The hub carries a twin-disc track sprocket on a gear motor's shaft, with no outer bearing.

Measure from the end of the motor's boss, outwards. The shaft is 6 mm in diameter and 15 mm long. Its last 12 mm has a flat, leaving 5.5 mm over it. A retaining ring on the shaft, 9 mm in diameter, reaches out to 0.7 mm. The inner disc lies from 14 to 16 mm and has a 12.2 mm round hole. The outer disc lies from 44 to 46 mm; its hole is 7.6 mm in diameter with two flats 6.2 mm apart, and it must be clamped and driven by the hub. The inner disc is tied to the outer one and only needs centring.

Torque is 0.29 N m steady and 0.88 N m at peak, in both directions. Track pull and weight add 47 N sideways, 30 mm out. Scrub adds up to 28 N along the axis, 33 mm from it. The sprocket must come off with hexagon keys. Indoor use, 2,000 a year.

Everything here is round except two flats and two cross holes, so the hub is turned from 12 mm brass bar and finished on the mill. C360 cuts and taps cleanly.

The body starts 1 mm off the motor's boss and is 43 mm long, ending at the outer disc's inner face. At 12 mm diameter it centres the inner disc directly. The bore is reamed to 6 mm for 15 mm and takes 14 mm of shaft, to support the sideways load.

Two M3 grub screws, 3.5 and 8 mm from the hub's end, both land on the shaft's flat and hold the hub against the scrub. The 3 mm wall gives each about six turns of thread.

At the outer end a 7.4 mm spigot with flats 6 mm apart drives the disc. It is 1.7 mm high, less than the disc's 2 mm, so a washer and an M4 screw in the end clamp the disc and not the spigot.

The part in FreeCAD (millimetres):

```python
"""Drive hub. z runs outwards from its inner end, which is 1 mm off the motor's boss; sizes named _Y count from the middle of the chassis."""

import math
import FreeCAD as App
import Part
from FreeCAD import Vector

LEAD_IN = 0.3
THREAD_PITCH = {3: 0.5, 4: 0.7}  # M3, M4
DRILL_POINT = 118
BEAM_T = 2
FRAME_W = 186
BEAM_Y = FRAME_W / 2
SPROCKET_Y = 111
DISC_T = 2
SPROCKET_GAP = 28
BOSS_L = 6
MOTOR_Y = BEAM_Y - BEAM_T
HUB_D, HUB_BORE, HUB_BORE_L, HUB_DRILL_D = 12, 6, 15, 5.8
HUB_Y = MOTOR_Y + BOSS_L + 1
HUB_L = SPROCKET_Y + DISC_T + SPROCKET_GAP - HUB_Y
SPIGOT_D = 7.4
SPIGOT_AF = 6
SPIGOT_L = 1.7
GRUBS_AT = (3.5, 8)
HUB_TAP_L, HUB_DRILL_L = 9, 11


def drilled_hole(d, deep, core_d, core_deep):
    """What a blind hole takes out below z = 0: its lead-in, d as far as it is tapped or reamed, then the drill's core and point."""
    point = core_d / 2 / math.tan(math.radians(DRILL_POINT / 2))
    outline = [(0, 0), (0, -core_deep - point), (core_d / 2, -core_deep), (core_d / 2, -deep), (d / 2, -deep), (d / 2, -LEAD_IN), (d / 2 + LEAD_IN, 0), (0, 0)]
    profile = Part.Face(Part.makePolygon([Vector(x, 0, z) for x, z in outline]))
    return profile.revolve(Vector(0, 0, 0), Vector(0, 0, 1), 360)


def tapped_hole(d, deep, core_deep):
    return drilled_hole(d, deep, d - THREAD_PITCH[d], core_deep)


bore, end_hole = drilled_hole(HUB_BORE, HUB_BORE_L, HUB_DRILL_D, HUB_BORE_L + 1), tapped_hole(4, HUB_TAP_L, HUB_DRILL_L)

hub = Part.makeCylinder(HUB_D / 2, HUB_L)
hub = hub.makeChamfer(LEAD_IN, [e for e in hub.Edges if isinstance(e.Curve, Part.Circle)])

spigot = Part.makeCylinder(SPIGOT_D / 2, SPIGOT_L, Vector(0, 0, HUB_L))
spigot = spigot.makeChamfer(LEAD_IN, [e for e in spigot.Edges if isinstance(e.Curve, Part.Circle) and e.CenterOfMass.z > HUB_L + SPIGOT_L / 2])
# two flats drive the outer disc
spigot = spigot.common(Part.makeBox(SPIGOT_AF, HUB_D, SPIGOT_L, Vector(-SPIGOT_AF / 2, -HUB_D / 2, HUB_L)))
hub = hub.fuse(spigot).removeSplitter()

# for the motor's 6 mm D-shaft
hub = hub.cut(bore.rotated(Vector(0, 0, 0), Vector(1, 0, 0), 180))
hub = hub.cut(end_hole.translated(Vector(0, 0, HUB_L + SPIGOT_L)))
# two M3 grub screws bear on the shaft's flat
for z in GRUBS_AT:
    hub = hub.cut(Part.makeCylinder(3 / 2, HUB_D, Vector(0, 0, z), Vector(1, 0, 0)))

result = hub.removeSplitter()
Part.show(result)
```
